A flat fork plate, 132 mm wide and 12 mm thick, holds the lower seal of a furnace's process tube. One stiffener along each side ties it to the slide bed behind. Datum: the plate's top face, at the tube's axis.

- The plate has 5.5 mm holes 60, 130 and 200 mm behind the axis, 59 mm to the side. Its edge is at 66 mm.
- The bed's front face stands 225 mm behind, with a 5.5 mm hole 34 mm up.
- Screw heads of 10 mm diameter stand on the plate 47.2 mm to the side and 27.3 mm behind.
- The furnace comes down to 43 mm above the plate, as far back as 150 mm. A 25 mm finger gap must remain.
- Vacuum and closing force lift the plate with 1,040 N on the tube's axis, shared by both stiffeners.
- Quantity: 60 a year.

Stiffness is the need here. The plate alone would bend by 1,040 x 225³ / (3 x 69,000 x 19,000) = 3 mm and tilt the seal. Two ribs 17 mm high raise its second moment from 19,000 to about 97,000 mm⁴, which brings that to about 0.6 mm as long as the joint does not slip. With screws alone it would slip: the full load asks 25 N of each millimetre of a rib's foot, or 1.8 kN of each screw at 70 mm pitch, and an M5 screw grips with about 1 kN. Ribs that slide add only their own 9,800 mm⁴, and the plate would then bend by up to 2 mm. Each rib's foot is therefore also bonded to the plate with heat-resistant epoxy as it is screwed down, once both faces are roughened and degreased; over the 12 mm width the bond carries only 2.1 N/mm².

The furnace sets the height. With 43 mm above the plate and 25 mm kept for fingers, 18 mm remain, and the rib uses 17. Behind the furnace it climbs to 45 mm, where the bending is greatest and the bed's screw enters at 34 mm.

It is milled from 6061-T6 and black anodised. At 12 mm thick it lies between 53 and 65 mm from the middle, just clear of the seal's screw heads and inside the plate's edge.

Three M5 threads from below and one from behind hold it, and the lower three press its foot onto the plate while the epoxy sets. The front tapers to 5 mm, where there is little bending left.

The part in FreeCAD (millimetres):

```python
"""Fork rib.

X starts at the rib's own middle, 59 mm to the side of the tube's axis; Y runs backward from that axis, and Z up from the plate's top face.
"""

import math
import FreeCAD as App
import Part
from FreeCAD import Vector

RIGHT, FRONT, UP = Vector(1, 0, 0), Vector(0, -1, 0), Vector(0, 0, 1)
BED_FACE = 22
LIFT_Y = 203
FORK_RIB_T = 12
FORK_RIB_Y = (25, 55, 165, 210)
FORK_RIB_H = (5, 17, 45)
FORK_RIB_SCREWS, FORK_RIB_TIE = (60, 130, 200), 34
PITCH = {3: 0.5, 4: 0.7, 5: 0.8, 6: 1, 8: 1.25, 12: 1.75}


def drill(shape, d, points, way, depth):
    return shape.cut([Part.makeCylinder(d / 2, depth, Vector(*p), way) for p in points])


def tap(shape, d, points, way, depth):
    """Blind threads; the core hole runs three pitches further."""
    shape = drill(shape, d, points, way, depth)
    return drill(shape, d - PITCH[d], points, way, depth + 3 * PITCH[d])


def outline(points, x):
    """A face across the X axis at x, through corners (y, z) or (y, z, radius)."""
    corners = [Vector(x, p[0], p[1]) for p in points]
    starts, ends, arcs = [], [], []
    for i, corner in enumerate(corners):
        if len(points[i]) == 2:
            starts.append(corner)
            ends.append(corner)
            arcs.append(None)
            continue
        radius = points[i][2]
        before = (corners[i - 1] - corner).normalize()
        after = (corners[(i + 1) % len(corners)] - corner).normalize()
        half = before.getAngle(after) / 2
        reach = radius / math.tan(half)
        middle = corner + (before + after).normalize() * (radius / math.sin(half) - radius)
        starts.append(corner + before * reach)
        ends.append(corner + after * reach)
        arcs.append(Part.Arc(starts[i], middle, ends[i]).toShape())
    edges = []
    for i, arc in enumerate(arcs):
        edges.append(Part.LineSegment(ends[i - 1], starts[i]).toShape())
        if arc:
            edges.append(arc)
    return Part.Face(Part.Wire(edges))


(toe, instep, knee, crest), (low, middle, high), back = FORK_RIB_Y, FORK_RIB_H, LIFT_Y + BED_FACE
side = [(toe, 0), (back, 0), (back, high), (crest, high, 5), (knee, middle, 20), (instep, middle, 20), (toe, low, 2)]
rib = outline(side, -FORK_RIB_T / 2).extrude(RIGHT * FORK_RIB_T)
rib = tap(rib, 5, [(0, y, 0) for y in FORK_RIB_SCREWS], UP, 10.5)  # the foot is also bonded to the plate, as screws alone would let it slide
rib = tap(rib, 5, [(0, back, FORK_RIB_TIE)], FRONT, 12)

result = rib
Part.show(result)
```
